Please design the gear that takes the motor's speed down for the first time in a small servo: 5.5:1 from the motor, then 4.09:1 into the next wheel. It turns freely on a fixed 1.2 mm pin at up to 6,500 rpm and carries 0.025 N m at stall, in grease.

Heights are from the pad that it rests on:
- Motor pinion: 8 teeth, module 0.2, shift +0.5, 5.2 mm away, from -0.25 to 0.75 mm.
- Next wheel: 45 teeth, module 0.2, shift -0.74, 5.55 mm away on the same side, from 0.9 to 1.9 mm.
- Another gear on the same pin starts at 2.1 mm and rests on this one.

The round room is 9.32 mm across. A 2.5 mm shaft stands 6 mm from the pin on the far side. We build 30,000 servos a year, with one such gear in each.

Ratio and mates settle the teeth: 44 for the wheel and 11 for the pinion, both module 0.2. The wheel is 9 mm across, which leaves 0.16 mm to the room and 0.25 mm to the neighbouring shaft.

Wheel and pinion are one piece. A hob that cut the pinion would run into the wheel beside it, so I have the gear metal-injection-moulded in 420 stainless, sintered, reamed and hardened. At 30,000 a year that pays for the mould. The wheel's teeth are thinned by 0.04 mm, to leave backlash for the spread in shrinkage.

The wheel's face is 0.7 mm, enough for the small torque, and ends 0.2 mm below the next wheel. The pinion goes on to 2.1 mm, where its end carries the gear above. It has a shift of +0.5, which thickens its few teeth and leaves 0.34 mm of metal between their roots and the 1.23 mm bore.

CAD program (CadQuery, mm):

```python
"""First gear."""

from math import acos, atan2, cos, degrees, hypot, pi, radians, sin, tan
import cadquery as cq

LEAD_IN = 0.1


class Gear:
    def __init__(
        self,
        module,
        teeth,
        shift,
        outside,
        backlash,  # off this gear's teeth
        pressure_angle=20,
        dedendum=1.25,  # in modules
    ):
        self.module = module
        self.teeth = teeth
        self.shift = shift
        self.outside = outside
        self.backlash = backlash
        self.pressure_angle = pressure_angle
        self.dedendum = dedendum


FIRST_WHEEL = Gear(0.2, 44, -0.5, 9, 0.04)
FIRST_PINION = Gear(0.2, 11, 0.5, 2.78, 0.01, dedendum=1.2)
FIRST_FACE = 0.7
SECOND_FACE = 1
WHEEL_GAP = 0.2
SIDE_PLAY = 0.03
DECK, THRUST_PAD_H = 16.75, 0.1
FIRST_Z = DECK + THRUST_PAD_H
SECOND_Z = FIRST_Z + FIRST_FACE + WHEEL_GAP
THIRD_Z = SECOND_Z + SECOND_FACE + WHEEL_GAP
PIN_D = 1.2


class Cluster:
    """A compound gear: a wheel with the next stage's pinion on top."""

    def __init__(self, wheel, pinion, face, length, bore):
        self.wheel = wheel
        self.pinion = pinion
        self.face = face
        self.length = length
        self.bore = bore


FIRST = Cluster(FIRST_WHEEL, FIRST_PINION, FIRST_FACE, THIRD_Z - FIRST_Z, PIN_D + SIDE_PLAY)


def polar(r, angle):
    return r * cos(radians(angle)), r * sin(radians(angle))


def root_radius(gear):
    return gear.module * (gear.teeth / 2 + gear.shift - gear.dedendum)


def base_radius(gear):
    return gear.module * gear.teeth / 2 * cos(radians(gear.pressure_angle))


def tooth_thickness(gear):
    return gear.module * (pi / 2 + 2 * gear.shift * tan(radians(gear.pressure_angle))) - gear.backlash


def half_tooth(gear, r):
    """Half the angle that a tooth spans at radius r."""
    alpha, here = radians(gear.pressure_angle), acos(min(base_radius(gear) / r, 1))
    return degrees(tooth_thickness(gear) / (gear.module * gear.teeth) + tan(alpha) - alpha - tan(here) + here)


def root_curve(gear, steps=6):
    """(radius, angle from the tooth's middle) along the root that a full-radius hob leaves, from the foot of the flank to the middle of the gap."""
    alpha, r = radians(gear.pressure_angle), gear.module * gear.teeth / 2
    depth = r - root_radius(gear)
    nose = ((pi * gear.module - tooth_thickness(gear)) / 2 - depth * tan(alpha)) * cos(alpha) / (1 - sin(alpha))
    points = []
    for normal in (alpha + (pi / 2 - alpha) * (k / steps) ** 1.5 for k in range(steps + 1)):
        reach, rolled = (depth - nose) / sin(normal) + nose, (depth - nose) / tan(normal) / r
        across, out = reach * cos(normal), r - reach * sin(normal)
        points.append((hypot(across, out), 180 / gear.teeth - degrees(atan2(across, out) - rolled)))
    return points


def toothed_outline(gear):
    """Involute teeth with fully rounded roots, the first centred on +X."""
    tip, pitch, root = gear.outside / 2, 360 / gear.teeth, root_curve(gear)
    foot = root[0][0]
    flank = [(r, half_tooth(gear, r)) for r in (foot + (tip - foot) * (k / 6) ** 1.5 for k in range(7))]
    land = flank[-1][1]
    gap = root[1:] + [(r, pitch - angle) for r, angle in root[-2::-1]]
    outline = cq.Workplane("XY").moveTo(*polar(foot, -flank[0][1]))
    for k in range(gear.teeth):
        mid = k * pitch
        outline = (
            outline
            .spline([polar(r, mid - half) for r, half in flank[1:]], includeCurrent=True)
            .threePointArc(polar(tip, mid), polar(tip, mid + land))
            .spline([polar(r, mid + half) for r, half in flank[-2::-1]], includeCurrent=True)
            .spline([polar(r, mid + angle) for r, angle in gap], includeCurrent=True)
        )
    return outline.close()


def pinion_body(gear, length):
    """Teeth with a lead-in at the upper end."""
    clear = gear.outside / 2 + LEAD_IN
    envelope = (
        cq.Workplane("XZ")
        .polyline([(0, 0), (clear, 0), (clear, length - 2 * LEAD_IN), (clear - 2 * LEAD_IN, length), (0, length)])
        .close()
        .revolve(360, (0, 0, 0), (0, 1, 0))
    )
    return toothed_outline(gear).extrude(length).intersect(envelope)


cluster = FIRST

result = (
    toothed_outline(cluster.wheel)
    .extrude(cluster.face)
    .union(pinion_body(cluster.pinion, cluster.length))
    .faces(">Z")
    .workplane(origin=(0, 0, cluster.length))
    .cskHole(cluster.bore, cluster.bore + 2 * LEAD_IN, 90)
)
```
